Case that hides a door closer's body on the leaf and comes off by hand for adjustment. Distances are from the leaf's face, the bore axis and the spindle.
- Body: 242 mm long, from 75 mm on one side of the spindle to 167 mm on the other; front 41 mm off the leaf; 27 mm above and below the bore axis.
- Spindle: 21 mm off the leaf, reaching 35.5 mm above and below the bore axis. The arm is on its top end before the case is fitted.
- The upper bearing nut, 27 mm across flats, rises 28.5 mm above the bore axis.
- For the other hand of door the body is turned end for end; the case stays upright.
- Each end of the body has two pegs, 15 mm above and below the bore axis, reaching out 7.8 mm. Their 45° catch faces start 1.9 mm off the leaf.
- Seen from the front and below, beside satin nickel handles.
- 50,000 a year.

This is a thin visible shell that has to spring over pegs, so I use 0.8 mm DC01 steel, blanked and formed in a progressive die, folded on a brake, brushed and nickel-plated.

The contents set its size. Depth is 41 + 0.2 clearance + 0.8 = 42 mm. The top is 28 mm above the bore axis and the underside 37 mm below, closed over the spare spindle end, which makes 65 mm. Length is 260 mm.

The arm is already on, so the case must slide on from the front. The top therefore has a 33 mm notch open toward the leaf, which clears the nut's 31.2 mm corners. A second notch, mirrored about the middle, serves the other hand.

The end walls carry 45° lips that drop 0.8 mm behind the pegs, and the same angle lets them pull off again. Each end wall is bent 0.5 mm further in than drawn, so that its lips press on the pegs; the 28 N that pulls an end off counts on this. Seams of 0.25 mm leave these walls free to flex. The front corners have a 10 mm radius.

CAD program (CadQuery, mm):

```python
"""Cover.

The origin is on the leaf's face, at the middle of the case's length and height.
The bore axis is at z = 4.5 and the spindle at x = -46, or at x = 46 for the other hand.
"""

import math

import cadquery as cq

COVER_L, COVER_H, COVER_D, COVER_T = 260, 65, 42, 0.8
COVER_X = 46  # its middle, from the spindle
CORNER_R, FOLD_R = 10, 1.6  # outside radii
SEAM = 0.25  # the end walls spring in open seams, in place of dressed welds
LIP_H, LIP_L, LIP_ANGLE = 2.7, 1.4, 45  # snap lips on the end walls; an end pulls off with 28 N
NOTCH_W = 33  # two in the top, round the bearing nut: one for each hand of door
AXIS_Y = 21

half = COVER_L / 2

# front, top and underside
inside = (
    cq.Workplane("YZ")
    .moveTo((COVER_T - COVER_D) / 2, 0)
    .rect(COVER_D - COVER_T, COVER_H - 2 * COVER_T)
    .extrude(half - CORNER_R, both=True)
    .edges("|X and <Y")
    .fillet(FOLD_R - COVER_T)
)
cover = (
    cq.Workplane("YZ")
    .moveTo(-COVER_D / 2, 0)
    .rect(COVER_D, COVER_H)
    .extrude(half - CORNER_R, both=True)
    .edges("|X and <Y")
    .fillet(FOLD_R)
    .cut(inside)
)

# end wall with its lip
c, s = math.cos(math.radians(LIP_ANGLE)), math.sin(math.radians(LIP_ANGLE))
bend_x, bend_y = half - FOLD_R, -LIP_H
bend_out = (bend_x + FOLD_R * c, bend_y + FOLD_R * s)
bend_in = (bend_x + (FOLD_R - COVER_T) * c, bend_y + (FOLD_R - COVER_T) * s)
corner_x, corner_y = half - CORNER_R, CORNER_R - COVER_D
end_wall = (
    cq.Workplane("XY")
    .moveTo(half, corner_y)
    .lineTo(half, -LIP_H)
    .tangentArcPoint(bend_out, relative=False)
    .lineTo(bend_out[0] - LIP_L * s, bend_out[1] + LIP_L * c)
    .lineTo(bend_in[0] - LIP_L * s, bend_in[1] + LIP_L * c)
    .lineTo(*bend_in)
    .tangentArcPoint((half - COVER_T, -LIP_H), relative=False)
    .lineTo(half - COVER_T, corner_y)
    .tangentArcPoint((corner_x, COVER_T - COVER_D), relative=False)
    .lineTo(corner_x, -COVER_D)
    .threePointArc(
        (corner_x + CORNER_R * math.sqrt(0.5), corner_y - CORNER_R * math.sqrt(0.5)),
        (half, corner_y),
    )
    .close()
    .extrude(COVER_H / 2 - COVER_T - SEAM, both=True)
)
cover = cover.union(end_wall).union(end_wall.mirror("YZ"))

# ears over the end wall
ear_plane = cq.Workplane("XY").workplane(offset=COVER_H / 2 - COVER_T)
ears = (
    ear_plane.rect(COVER_L, 2 * COVER_D)
    .extrude(COVER_T)
    .edges("|Z")
    .fillet(CORNER_R)
    .intersect(
        ear_plane.center(0, (FOLD_R - COVER_D) / 2)
        .rect(COVER_L, COVER_D - FOLD_R)
        .extrude(COVER_T)
    )
    .edges("|Z and >Y")
    .fillet(FOLD_R)
)
cover = cover.union(ears).union(ears.translate((0, 0, COVER_T - COVER_H)))

notches = (
    cq.Workplane("XY", origin=(0, 0, COVER_H / 2))
    .pushPoints([(-COVER_X, 0), (COVER_X, 0)])
    .slot2D(2 * AXIS_Y + NOTCH_W, NOTCH_W, 90)
    .extrude(-COVER_T)
)
result = cover.cut(notches)
```
